A frame-shaped polypropylene vessel in an aquarium chiller holds sea water at up to 0.48 bar, and this part closes its open back for good, 4,000 times a year. The vessel's rear edge is 219.6 x 309.6 mm outside, with walls 3.0 mm thick, a fan window of 132.4 x 252.4 mm whose centre lies 3 mm above the edge's own centre, and a 2.6 mm wall that parts the top channel in the middle, save for a notch in its rear end, 3 mm high and 6 mm deep, that bleeds air. Measured from the window's centre in the plane of that edge, two cooling coils of 35 mm outside diameter stand upright 87.5 mm left and right with their axes 19 mm in front, and must not shake in the flow; two ribs of the vessel hold each from the front; behind the edge 13 mm is free, lagging included.

The lid must be tight for good, so it is hot-plate welded, and that asks for the vessel's own plastic, polypropylene. Moulding gives the flat weld face, the ribs and the tongue in one shot.

Water presses on about 29,000 mm², so the lid is pushed off with 29,000 x 0.048 = 1,400 N. The weld is 3 mm wide and about 1.8 m long round both edges, which makes 0.26 MPa on average. Along the columns the rear wall also bends it, with 0.048 x 35² / 12 = 4.9 N mm per mm of weld. Over 3² / 6 = 1.5 mm² that adds 3.3 MPa, so the weld sees about 3.5 MPa at its worst edge. Its life under pressure is to be tested.

Once welded, the lid is 6 mm deep with a 3.5 mm rear wall. Over a column this wall spans 35 mm and sees 0.048 x 35² / (2 x 3.5²) = 2.4 MPa.

A tongue enters the vessel with 0.15 mm of play and locates the lid; it stands 0.5 mm above the weld face as moulded and 1.5 mm above it once melted. A bridge across the top channel meets the vessel's parting wall, so water can take a short cut only through the bleed notch, of which the tongue leaves about 3 x 4.5 mm open. Two ribs per column, about 6 mm high and hollowed to a 17.55 mm radius, hold the coil from behind.

The program draws the lid as moulded, 7 mm deep, with 1 mm on the weld face and the bridge for the hot plate to melt. As much is asked of the vessel's designer, on the vessel's edge and its parting wall. Without this stock the ribs, only 0.05 mm off the coil, would meet it and keep the weld from closing; with it they start 2 mm further back. The bead outside is pared off, so that the lagging fits.

CAD program (CadQuery, mm):

```python
"""Vessel lid, as moulded, in its place as welded.

The centre of the fan window in the plane of the vessel's rear edge is at (0, 182, 180); y runs to the rear and z up.
"""

import cadquery as cq

SIDES = (-1, 1)
DRAFT = 1
PORT_Y = 163
VESSEL_W, VESSEL_LOW, VESSEL_TOP, VESSEL_WALL = 220, 22, 332, 3.5
WELD_Y = 182
MELT = 1  # stock on weld face and bridge, for the hot plate
VESSEL_REAR = 188
COLUMN_X = 87.5
FAN = 120
FANS_Z = 180
COIL_D = 5
COIL_R = 15
HEADER_Z = 319
RIB = (2.2, 230)
RIB_PITCH = 18


def upright(y):
    """The plane across the product at y: sketches are in x and z, and extrude toward the front."""
    return cq.Workplane("XZ", origin=(0, y, 0))


def rounded_block(y, z, width, height, radius, depth, taper):
    profile = cq.Sketch().rect(width, height).vertices().fillet(radius)
    return upright(y).center(0, z).placeSketch(profile).extrude(depth, taper=taper)


def vessel_frame(y, depth, grow, taper):
    """The vessel's outline round the fans, from y forward; its walls draw in on both sides."""
    outside = rounded_block(
        y, (VESSEL_LOW + VESSEL_TOP) / 2,
        VESSEL_W + 2 * grow, VESSEL_TOP - VESSEL_LOW + 2 * grow, 5.5 + grow,
        depth, taper,
    )
    opening = rounded_block(
        y, FANS_Z,
        FAN + 12 - 2 * grow, 2 * FAN + 12 - 2 * grow, 8 - grow,
        depth, -taper,
    )
    return outside.cut(opening)


def water_room(y, depth, inset=0):
    """The way of the water round the frame, parted in the middle of the top channel; from y forward."""
    parting = upright(y).center(0, HEADER_Z).rect(2.6 + 2 * inset, 40).extrude(depth, taper=-0.6)
    return vessel_frame(y, depth, 0.3 - VESSEL_WALL - inset, 0.6).cut(parting)


def coil_ribs(wall_y):
    """Two ribs along each column; those of vessel and lid together cradle nearly every turn of the coil."""
    ribs = (
        upright(wall_y)
        .center(0, FANS_Z)
        .pushPoints([(s * COLUMN_X + t * RIB_PITCH / 2, 0) for s in SIDES for t in SIDES])
        .rect(*RIB)
        .extrude(wall_y - PORT_Y, taper=0.6)
    )
    coils = (
        cq.Workplane("XY", origin=(0, PORT_Y, 0))
        .pushPoints([(s * COLUMN_X, 0) for s in SIDES])
        .circle(COIL_R + COIL_D / 2 + 0.05)
        .extrude(VESSEL_TOP)
    )
    return ribs.cut(coils)


lid = (
    vessel_frame(WELD_Y - MELT, WELD_Y - MELT - VESSEL_REAR, -0.2, DRAFT)
    .union(water_room(WELD_Y, 1.5, 0.15))  # tongue
    .cut(water_room(WELD_Y - 1.5, WELD_Y - 1.5 - VESSEL_REAR + VESSEL_WALL, 1.4))
    .union(coil_ribs(VESSEL_REAR - VESSEL_WALL))
)

result = lid
```
